This gear turns a robot's 0.4 kg camera head by 170 degrees each way. Datum: underside of the toothed rim on the head's axis, z up.

- It sits on an 18 mm spindle with a flat 8.3 mm from the axis. A nut, 24 mm across flats, clamps it from below at z 0, against a wave washer (20 × 24 mm) and the spindle's shoulder at z 5.
- A brass pinion drives it: 26 teeth, module 0.5, 20 degrees, 26 mm away, from z -1 to 4.5. The head turns at a third of its speed.
- Torque at the head: 0.08 N m.
- Posts stand 21 mm from the axis.
- A slotted light barrier at radius 17.6 must sense one position of the head: straight ahead, where the barrier lies 55 degrees clockwise of the spindle's flat, seen from above. Its slot is 3 mm wide, with its mouth at z -2 and its floor at z -7.
- It runs dry and quietly for years.
- 1,000 a year.

A third of the pinion's speed means 78 teeth, a pitch radius of 19.5 mm and a tip radius of 20, which passes the posts by 1 mm. The tooth force is 0.08/0.0195 = 4 N. On a rim 3.5 mm wide that is about 5 MPa at the root, little for acetal. Acetal on brass also runs quietly without grease, and moulding gives teeth, hub and flag in one shot.

The hub is 23.6 mm across and 5 mm high, so it presses the wave washer over nearly its whole ring. Its bore has the spindle's flat, with 0.08 mm of play there, and carries the torque without a key.

The flag for the light barrier hangs 6 mm below the rim, 1.4 mm thick in a 3 mm slot, and 1 mm short of the slot's floor. The gear is moulded in black acetal, coloured with carbon black: natural white acetal as thin as the flag lets part of the infrared through, and the barrier might miss it. Some black dyes pass infrared too; carbon black absorbs it. Being part of the gear, the flag can't shift against the head. The teeth are thinned by 0.06 mm for backlash.

The part in CadQuery (millimetres):

```python
"""Pan gear. With the flag for the home sensor under it. Acetal coloured with carbon black, which stops the sensor's infrared."""

import math
import cadquery as cq

pan_housing_z = 1481
gear_seat = 18
gear_flat = 8.3
module = 0.5
gear_teeth = 78
backlash = 0.06
gear_z, gear_w = 1476, 3.5
flag_r = 17.6
flag_angle = -55


def polar(r, angle):
    return r * math.cos(math.radians(angle)), r * math.sin(math.radians(angle))


def flatted(d, flat):
    """A circle with a flat toward +x."""
    y = math.sqrt((d / 2) ** 2 - flat**2)
    return cq.Workplane("XY").moveTo(flat, y).threePointArc((-d / 2, 0), (flat, -y)).close()


def teeth(count):
    """An involute spur gear of 20 degrees, with a tooth on +x."""
    pitch = module * count / 2
    base, root, tip = pitch * math.cos(math.radians(20)), pitch - 1.25 * module, pitch + module
    involute = lambda r: math.tan(math.acos(min(base / r, 1))) - math.acos(min(base / r, 1))
    half = lambda r: math.degrees((math.pi * module / 2 - backlash) / (2 * pitch) + involute(pitch) - involute(r))
    sketch = cq.Workplane("XY").moveTo(*polar(root, -half(root)))
    for k in range(count):
        middle, following = 360 * k / count, 360 * (k + 1) / count
        sketch = (
            sketch.threePointArc(polar(pitch, middle - half(pitch)), polar(tip, middle - half(tip)))
            .lineTo(*polar(tip, middle + half(tip)))
            .threePointArc(polar(pitch, middle + half(pitch)), polar(root, middle + half(root)))
            .lineTo(*polar(root, following - half(root)))
        )
    return sketch.close()


hub = cq.Workplane("XY").circle(11.8).extrude(pan_housing_z - gear_z)
flag = (
    cq.Workplane("XY")
    .center(flag_r, 0)
    .rect(1.4, 4)
    .extrude(-6, taper=1)
    .rotate((0, 0, 0), (0, 0, 1), flag_angle)
)
seat = flatted(gear_seat + 0.15, gear_flat + 0.08).extrude(pan_housing_z - gear_z)

result = teeth(gear_teeth).extrude(gear_w).union(hub).union(flag).cut(seat)
```
